- Upper shell of a pool robot. Datum: floor under its centre, X along travel, mm.
- Bumper rim: meets at z 83, half length 159, half width 147, corners 68; screws at (±137, ±48, 93) and (±82, ±126, 104).
- Wheel hoods: radius 68 about z 41.5.
- Sealed power unit: screws at (±55, ±58, 137); top at z 146.
- Two outlet ducts: screws at (±90, ±36, 126). Flaps 38.4 wide, x 71.5 to 108, on 3.6 pins at x 74.5, z 153.2.
- Top panel: 95 × 92, seat z 157, spigots 4.6 at (±30, ±30).
- Handle arms: 16 wide, 12 mm trunnions at y ±89, z 122; stop pads 11.5 off centre at ±42°. Bearing caps screw on from below at x ±33.
- Lift: 120 N through the arms.
- Sun, chlorine; air must escape on sinking.
- 60,000 a year.

Sun and this volume point to a moulding in ASA. I keep everything inside in line with the draw: all twenty screw bosses open downward, so a two-plate mould makes the shell without slides. The outermost diamond grooves lie at y ±41.6, which makes seven whole diamonds at each end of the panel. One more row, at y ±48, would run about 1 mm under the channel's flanks and lock in the mould. The skin is 3.5 mm thick and the inner walls about 3 mm.

Each handle arm stands in a V-shaped well. Its end walls slope at 42° and are themselves the stops. The bearings' upper halves are cut into the well's side walls, open at the bottom. A lift therefore presses the trunnions into solid plastic: 60 N on two walls of 12 × 3 mm is 0.8 MPa, and the cap screws stay out of it.

A shallow channel runs along a raised spine, and the flaps lie flush in it at about 30°. The seats of their pins are open below, where the ducts close them. Six slots beside the panel let out the air below z 154. But the roof's underside beside the panel's pocket rises to z 169, and with the slots alone about 80 ml of air would stay in and lift with 0.8 N. Two 4 mm holes through the roof, at (0, ±55), let out all but a few millilitres of it. Webs brace the power unit's bosses, which hang from the roof. The shell is the same turned half round, so it fits the rim either way.

The part in FreeCAD (millimetres):

```python
"""Dome."""

import math
import FreeCAD as App
import Part
from FreeCAD import Vector

SHELL, WALL = 3.5, 3
DRAFT, LEAST_DRAFT = 1, 0.6
PLAY = 0.2
SCREW_PILOT = 2.8
SCREW_BOSS = 7.2
END_RADIUS, SIDE_RADIUS = 480, 2000
DOME_PLAN = (159, 147, 68)
WHEEL_D = 83
AXLE_Z = WHEEL_D / 2
DECK_Z, CROWN_Z = 83, 170.5
END_FALL, SIDE_FALL, CORNER_LIFT = (57, 23), (16, 42), 34
SKIRT_DRAFT = 3
SPINE_RISE, SPINE_END, SPINE_HALF, SPINE_BLEND = 5, 155, 66.5, 5
CHANNEL_END, CHANNEL_HALF, CHANNEL_DEPTH = 125, 47.5, 5
PANEL_X = 47.5
PANEL_Y = 46
POCKET_Z = 157
PANEL_POSTS, PANEL_SPIGOT = [(x, y) for x in (-30, 30) for y in (-30, 30)], 4.6
VENT_X, VENT_LENGTH = (-28, 0, 28), 24
ROOF_VENT_Y, ROOF_VENT_D = 55, 4
DIAMOND_X, DIAMOND_PITCH, DIAMOND_LONG, DIAMOND_WIDE = 56, 12.8, 6, 6.4
RIM_SCREWS = {(sx * x, sy * y): z for x, y, z in ((137, 48, 93), (82, 126, 104)) for sx in (-1, 1) for sy in (-1, 1)}  # place of each rim screw, and height of its boss's lower end
FLAP_TOP_X = 71.5
FLAP_FOOT_X = 108
FLAP_HALF = 19.2
FLAP_HINGE = (5.5, -3.5)
FLAP_PIN_D = 3.6
SEAT_DEPTH = 5.5
RIM_Z = 50
ARCH_FLARE_R = 68
LEG_Y = 89
PAD_X = 11.5
PIVOT_Z = 122
TRUNNION_D = 12
HANDLE_SWING = 42
SLOT_WIDTH, PIVOT_SCREW_X = 17.6, 33
POD_TOP_Z = 137
POD_SCREWS = [(x, y) for x in (-55, 55) for y in (-58, 58)]
DUCT_X = (63.5, 82.5, 112)
DUCT_HALF = 29.5
DUCT_EAR = (90, 36)
DUCT_EAR_Z = 123


def tan(degrees):
    return math.tan(math.radians(degrees))


def polar(r, degrees):
    return r * math.cos(math.radians(degrees)), r * math.sin(math.radians(degrees))


def line(a, b):
    return Part.LineSegment(a, b).toShape()


def arc(a, b, c):
    return Part.Arc(a, b, c).toShape()


def bezier(*poles):
    curve = Part.BezierCurve()
    curve.setPoles(list(poles))
    return curve.toShape()


def first(edge):
    """The start of an edge, and its direction there."""
    return edge.valueAt(edge.FirstParameter), edge.tangentAt(edge.FirstParameter)


def last(edge):
    """The end of an edge, and its direction there."""
    return edge.valueAt(edge.LastParameter), edge.tangentAt(edge.LastParameter)


def twice(*shapes):
    """The shapes, and the same turned half round about Z."""
    return list(shapes) + [shape.rotated(Vector(0, 0, 0), Vector(0, 0, 1), 180) for shape in shapes]


def peg(d, z0, z1, at=(0, 0), draft=DRAFT):
    """A round boss or core pin: d across at z0, narrowing toward z1 (widening, if the draft is negative)."""
    height = abs(z1 - z0)
    base, way = Vector(*at, z0), Vector(0, 0, math.copysign(1, z1 - z0))
    if draft:
        return Part.makeCone(d / 2, d / 2 - height * tan(draft), height, base, way)
    return Part.makeCylinder(d / 2, height, base, way)


def pilot(d, z0, z1, at=(0, 0)):
    """The cored hole of a tapping screw, open at z0."""
    return peg(d + 0.1, z0, z1, at, LEAST_DRAFT)


def oblong(length, width, r, z, at=(0, 0)):
    a, b = length / 2, width / 2
    centre = Vector(*at, z)
    if r <= 0:
        return Part.makePolygon([centre + Vector(x, y, 0) for x, y in ((a, -b), (a, b), (-a, b), (-a, -b), (a, -b))])
    c = r * (1 - math.sqrt(0.5))
    half = [(a, r - b), (a, b - r), (a - c, b - c), (a - r, b), (r - a, b), (c - a, b - c)]
    points = [centre + Vector(s * x, s * y, 0) for s in (1, -1) for x, y in half]
    edges = []
    for k in range(0, 12, 3):
        edges += [line(points[k], points[k + 1]), arc(points[k + 1], points[k + 2], points[(k + 3) % 12])]
    return Part.Wire(edges)


def pad(length, width, r, z0, z1, at=(0, 0), draft=DRAFT):
    """A rib, pad or pocket with corners of radius r: full size at z0, narrowing toward z1."""
    lean = abs(z1 - z0) * tan(draft)
    return Part.makeLoft([oblong(length, width, r, z0, at), oblong(length - 2 * lean, width - 2 * lean, r and r - lean, z1, at)], True, True)


def outline(plan, z, grow=0):
    """The body's outline at a height: bowed ends and sides, joined by round corners."""
    a, b, r = plan
    end, side = Vector(a - END_RADIUS, 0, 0), Vector(0, b - SIDE_RADIUS, 0)
    apart = (side - end).Length
    along = ((END_RADIUS - r) ** 2 - (SIDE_RADIUS - r) ** 2 + apart**2) / (2 * apart)
    way = (side - end) * (1 / apart)
    centre = end + way * along + Vector(-way.y, way.x, 0) * math.sqrt((END_RADIUS - r) ** 2 - along**2)
    u, v = (centre - end).normalize(), (centre - side).normalize()
    p, m, q = (centre + w * (r + grow) for w in (u, (u + v).normalize(), v))
    half = [(p.x, -p.y), (a + grow, 0), (p.x, p.y), (m.x, m.y), (q.x, q.y), (0, b + grow), (-q.x, q.y), (-m.x, m.y)]
    points = [Vector(s * x, s * y, z) for s in (1, -1) for x, y in half]
    return Part.Wire([arc(points[k], points[k + 1], points[(k + 2) % 16]) for k in range(0, 16, 2)])


def hull(plan, z0, z1, grow=0, draft=DRAFT):
    """The outline drawn from z0 to z1, narrowing toward z1."""
    return Part.makeLoft([outline(plan, z0, grow), outline(plan, z1, grow - abs(z1 - z0) * tan(draft))], True, True)


def arch(r, foot_z, blend, y, reach=1, bottom_z=RIM_Z, spread=10):
    """The outline of a wheel arch at y: an arc about the axle that blends into a level foot at each side."""
    rise = foot_z + blend - AXLE_Z
    x = math.sqrt((r + blend) ** 2 - rise**2)
    angle = math.degrees(math.atan2(rise, x))
    touch, middle = polar(r, angle), polar(blend, 225 + angle / 2)
    right = [(touch[0], AXLE_Z + touch[1]), (x + middle[0], foot_z + blend + middle[1]), (x, foot_z), (x + reach, foot_z), (x + reach + spread, bottom_z)]
    a, b = ([Vector(s * u, y, v) for u, v in right] for s in (1, -1))
    return Part.Wire([arc(b[0], Vector(0, y, AXLE_Z + r), a[0]), arc(*a[:3]), line(a[2], a[3]), line(a[3], a[4]),
                      line(a[4], b[4]), line(b[4], b[3]), line(b[3], b[2]), arc(*b[2::-1])])


def roof_z(x, y):
    u, v = (x / 160) ** 2, (y / DOME_PLAN[1]) ** 2
    return CROWN_Z - END_FALL[0] * u - END_FALL[1] * u * u - SIDE_FALL[0] * v - SIDE_FALL[1] * v * v + CORNER_LIFT * u * v * v


def spine_z(x, y):
    return roof_z(x, y) + SPINE_RISE * max(1 - (x / SPINE_END) ** 4, 0) ** 2


def channel_z(x, y):
    return spine_z(x, y) - 1 - CHANNEL_DEPTH * x * x / (x * x + 65**2)


def beneath(height, depth, x, y):
    """The point that lies a wall's depth under a surface."""
    slope_x, slope_y = height(x + 0.5, y) - height(x - 0.5, y), height(x, y + 0.5) - height(x, y - 0.5)
    return Vector(x, y, height(x, y) - depth * math.sqrt(1 + slope_x**2 + slope_y**2))


def across(height, depth, x, y0, y1):
    curve = Part.BSplineCurve()
    curve.interpolate(Points=[beneath(height, depth, x, y0 + (y1 - y0) * k / 8) for k in range(9)], Parameters=[float(k) for k in range(9)])
    return curve.toShape()


def blend(start, way_in, end, way_out):
    reach = (end - start).Length / 3
    return bezier(start, start + way_in * reach, end - way_out * reach, end)


def under_roof(depth):
    """All that lies under the dome's roof with its raised spine."""
    sections, edge = [], DOME_PLAN[1] + 3
    for x in range(-165, 166, 15):
        half = SPINE_HALF - 4 * (x / SPINE_END) ** 2 - depth * 0.4
        left, middle, right = across(roof_z, depth, x, -edge, -half - SPINE_BLEND), across(spine_z, depth, x, -half, half), across(roof_z, depth, x, half + SPINE_BLEND, edge)
        steps = [blend(*last(a), *first(b)) for a, b in ((left, middle), (middle, right))]
        base = [last(right)[0], Vector(x, edge, 20), Vector(x, -edge, 20), first(left)[0]]
        sections.append(Part.Wire([left, steps[0], middle, steps[1], right] + [line(base[k], base[k + 1]) for k in range(3)]))
    return Part.makeLoft(sections, True, False, False, 8)


def over_channel(depth):
    """All that lies over the channel along the spine, which runs out level at both ends."""
    sections, end = [], CHANNEL_END - depth / 3
    for k in range(-10, 11):
        x = end * k / 10
        half = CHANNEL_HALF - 6 * (x / CHANNEL_END) ** 2 + depth * 0.45
        floor = across(channel_z, depth, x, -half, half)
        (a, way_a), (b, way_b) = first(floor), last(floor)
        right = bezier(b, b + way_b * 4, b + Vector(0, 4.5, 2), b + Vector(0, 9, 16))
        left = bezier(a + Vector(0, -9, 16), a + Vector(0, -4.5, 2), a - way_a * 4, a)
        sections.append(Part.Wire([left, floor, right, line(b + Vector(0, 9, 16), a + Vector(0, -9, 16))]))
    ends = [Part.Face(sections[k]).extrude(Vector(s * 22, 0, 0)) for k, s in ((0, -1), (-1, 1))]
    return Part.makeLoft(sections, True, False, False, 8).fuse(ends)


FLAP_DROP = channel_z(FLAP_TOP_X, 0) - channel_z(FLAP_FOOT_X, 0)
FLAP_SLOPE = math.degrees(math.atan2(FLAP_DROP, FLAP_FOOT_X - FLAP_TOP_X))
FLAP_FRAME = App.Placement(Vector(FLAP_TOP_X, 0, channel_z(FLAP_TOP_X, 0)), App.Rotation(Vector(0, 1, 0), FLAP_SLOPE))
FLAP_AXIS = FLAP_FRAME.multVec(Vector(FLAP_HINGE[0], 0, FLAP_HINGE[1]))


def over_seat():
    """All that lies over the sloping face on which an outlet duct meets the dome."""
    return Part.makeBox(160, 120, 60, Vector(-60, -60, -SEAT_DEPTH)).transformed(FLAP_FRAME.toMatrix())


def handle_slot(grow):
    """The V-shaped well of a handle leg; its sloping ends stop the handle."""
    sections = []
    for z in (PIVOT_Z - 0.5 * (grow == 0), 175):
        half = (PAD_X + grow) / math.cos(math.radians(HANDLE_SWING)) + (z - PIVOT_Z) * tan(HANDLE_SWING)
        sections.append(oblong(2 * half, SLOT_WIDTH + 2 * grow + 2 * (z - PIVOT_Z) * tan(1.5), 2 + grow, z, (0, LEG_Y)))
    return Part.makeLoft(sections, True, True)


def flap_window():
    """The opening for a flap, relieved under its upper edge, and the seats of the flap's pins."""
    top, foot = FLAP_FRAME.multVec(Vector(-0.8, 0, -0.3)).x, FLAP_FOOT_X + 0.4
    through = pad(foot - top, 2 * FLAP_HALF + 1, 2.5, 165, 128, ((top + foot) / 2, 0), draft=-0.01)
    relief = pad(13, 2 * FLAP_HALF + 0.8, 1, -0.6, -8, (5.2, 0), draft=0).transformed(FLAP_FRAME.toMatrix())
    r, half = FLAP_PIN_D / 2 + PLAY, DUCT_HALF + 1
    seat = Part.makeCylinder(r, 2 * half, FLAP_AXIS + Vector(0, -half, 0), Vector(0, 1, 0))
    mouth = Part.makeBox(2 * r, 2 * half, 5, FLAP_AXIS + Vector(-r, -half, -5))
    return [through, relief, seat, mouth]


def diamond_grooves():
    """The band of diamonds at one end of the panel, each of four short grooves."""
    grooves, slant = [], math.degrees(math.atan2(DIAMOND_WIDE, DIAMOND_LONG))
    for k in range(-7, 7):  # whole diamonds only: a further row would lie under the channel's flanks
        y = (k + 0.5) * DIAMOND_PITCH / 2
        for side in (-1, 1):
            x = DIAMOND_X + side * DIAMOND_LONG / 2.4
            tilt = math.degrees(math.atan(channel_z(x - 0.5, y) - channel_z(x + 0.5, y)))
            turn = App.Rotation(Vector(0, 1, 0), tilt) * App.Rotation(Vector(0, 0, 1), slant * side * (1 if k % 2 else -1))
            place = App.Placement(Vector(x, y, channel_z(x, y)), turn)
            grooves.append(pad(5.4, 1.1, 0, -0.8, 1.2, draft=-16).transformed(place.toMatrix()))
    return grooves


def wheel_arch_gap():
    return Part.Face(arch(ARCH_FLARE_R, DECK_Z - 1, 10, 130)).extrude(Vector(0, 30, 0))


def make_dome():
    room = under_roof(SHELL)
    room = room.common(hull(DOME_PLAN, DECK_Z - 1, 180, -SHELL, SKIRT_DRAFT))
    room = room.cut(over_channel(SHELL))
    room = room.cut(pad(2 * (PANEL_X + WALL), 2 * (PANEL_Y + WALL), 6, POCKET_Z - WALL, 180, draft=-DRAFT))
    room = room.cut(twice(handle_slot(WALL)))
    # Seat round each outlet
    back, _, front = DUCT_X
    seat = pad(front - back, 2 * DUCT_HALF, 7, 125, 165, ((back + front) / 2, 0), -0.5).cut(pad(front - back - 5, 2 * DUCT_HALF - 5, 4.5, 125, 165, ((back + front) / 2, 0), 0.5))
    room = room.cut(twice(seat.common(over_seat())))
    # Screw bosses for rim, power unit, ducts and pivot caps
    bosses = [(at, z, roof_z) for at, z in RIM_SCREWS.items()] + [(at, POD_TOP_Z, spine_z) for at in POD_SCREWS]
    bosses += [((sx * DUCT_EAR[0], sy * DUCT_EAR[1]), DUCT_EAR_Z + WALL, channel_z) for sx in (-1, 1) for sy in (-1, 1)]
    pivots = [(x, y) for x in (-PIVOT_SCREW_X, PIVOT_SCREW_X) for y in (-LEG_Y, LEG_Y)]
    room = room.cut([peg(SCREW_BOSS, z, height(*at) + 4, at, -LEAST_DRAFT) for at, z, height in bosses] + [peg(SCREW_BOSS, PIVOT_Z, 146, at, -LEAST_DRAFT) for at in pivots])
    # Webs that brace the power unit's bosses
    webs = [((12, 1.6), (x + math.copysign(7, x), y)) for x, y in POD_SCREWS] + [((1.6, 12), (x, y + math.copysign(7, y))) for x, y in POD_SCREWS]
    room = room.cut([pad(*size, 0, POD_TOP_Z + 4, 175, at, -LEAST_DRAFT) for size, at in webs])

    dome = under_roof(0)
    dome = dome.common(hull(DOME_PLAN, DECK_Z, 180, 0, SKIRT_DRAFT))
    dome = dome.cut(over_channel(0))
    dome = dome.cut(room)
    dome = dome.cut(twice(wheel_arch_gap(), handle_slot(0)))
    # Pocket for the panel, with air vents along its sides
    dome = dome.cut(pad(2 * PANEL_X + 0.3, 2 * PANEL_Y + 0.3, 3, POCKET_Z, 180, draft=-DRAFT))
    for length, foot_z in ((VENT_LENGTH, POCKET_Z), (VENT_LENGTH / 3, POCKET_Z - WALL - 1)):
        dome = dome.cut([pad(length, 2.4, 0, foot_z, 180, (x, s * (PANEL_Y - 0.1)), -DRAFT) for x in VENT_X for s in (-1, 1)])
    # Air holes near the highest part of the roof's underside, beside the pocket
    dome = dome.cut(twice(peg(ROOF_VENT_D, 165, 180, (0, ROOF_VENT_Y), -DRAFT)))
    dome = dome.cut(twice(*flap_window()))
    dome = dome.cut(twice(*diamond_grooves()))
    # Upper halves of the handle's bearings, and screw holes
    length = SLOT_WIDTH + 4 * WALL
    dome = dome.cut([Part.makeCylinder(TRUNNION_D / 2 + PLAY, length, Vector(0, y - length / 2, PIVOT_Z), Vector(0, 1, 0)) for y in (LEG_Y, -LEG_Y)])
    holes = [pilot(SCREW_PILOT, z, beneath(height, SHELL - 0.3, *at).z, at) for at, z, height in bosses]
    holes += [pilot(SCREW_PILOT, PIVOT_Z, PIVOT_Z + 15, at) for at in pivots] + [peg(PANEL_SPIGOT + 0.1, POCKET_Z - WALL, POCKET_Z, at, 0) for at in PANEL_POSTS]
    return dome.cut(holes).removeSplitter()


result = make_dome()
Part.show(result)
```
